A trimming wire has to pass from under a lamp's oil pot up to the burner without letting oil out. Design the tube it runs in.

The wire is 1.5 mm thick. It slides and turns by hand, and is slightly bowed so that friction holds its setting. Measure from the foot of the burner neck. The neck has a 3.1 mm hole going up 7.5 mm to a ledge. On that ledge lies a loose flange 2.2 mm thick with a 3.2 mm notch, which should locate on your tube.

Below, the pot's floor is a 1 mm sheet with its top 19 mm down and a 4.2 mm hole in line. Oil may stand right up to the neck's foot. The tube goes in from below, after the neck is fixed and before the floor is fitted over its end. Expect around 90 °C at the top.

Oil surrounds this tube, so it must be sealed into neck and floor, and its top must open above the oil. It is C260 brass, cut from plug-drawn capillary tube and soft-soldered into neck and floor.

The 1.6 mm bore leaves 0.05 mm a side round the wire, close enough for the wire's slight bow to rub and hold.

The body is 4 mm outside. The top 12 mm is turned down to 3 mm, and the shoulder this leaves bears under the neck and sets the height. The thin end passes the neck and the flange and stands 2.3 mm above the flange. There it keys the notch, and drips lying on the flange stay out of the bore.

Below the shoulder the tube is 21.5 mm long, which brings it 1.5 mm through the floor for a solder fillet. A 0.7 mm chamfer finds the floor's hole as the floor goes on.

CAD program (OpenSCAD, mm):

```openscad
// Guide tube. Its shoulder bears under the burner neck; its chamfer finds the hole in the floor.

$fn = 96;

DECK_Z = 44;
FLOOR_Z = 22;  // underside of the raised floor
NECK_SPIGOT_L = 2;
GUIDE_D = 4;
GUIDE_END_D = 3;
GUIDE_BORE = 1.6;
GUIDE_END_L = 12;
GUIDE_OUT = 1.5;
GUIDE_Z = DECK_Z - NECK_SPIGOT_L;
GUIDE_L = GUIDE_Z - FLOOR_Z + GUIDE_OUT;
GUIDE_CHAMFER = 0.7;

module tube() {
    rotate_extrude()
        polygon([
            [GUIDE_BORE / 2, -GUIDE_L],
            [GUIDE_D / 2 - GUIDE_CHAMFER, -GUIDE_L],
            [GUIDE_D / 2, -GUIDE_L + GUIDE_CHAMFER],
            [GUIDE_D / 2, 0],
            [GUIDE_END_D / 2, 0],
            [GUIDE_END_D / 2, GUIDE_END_L],
            [GUIDE_BORE / 2, GUIDE_END_L]
        ]);
}

tube();
```
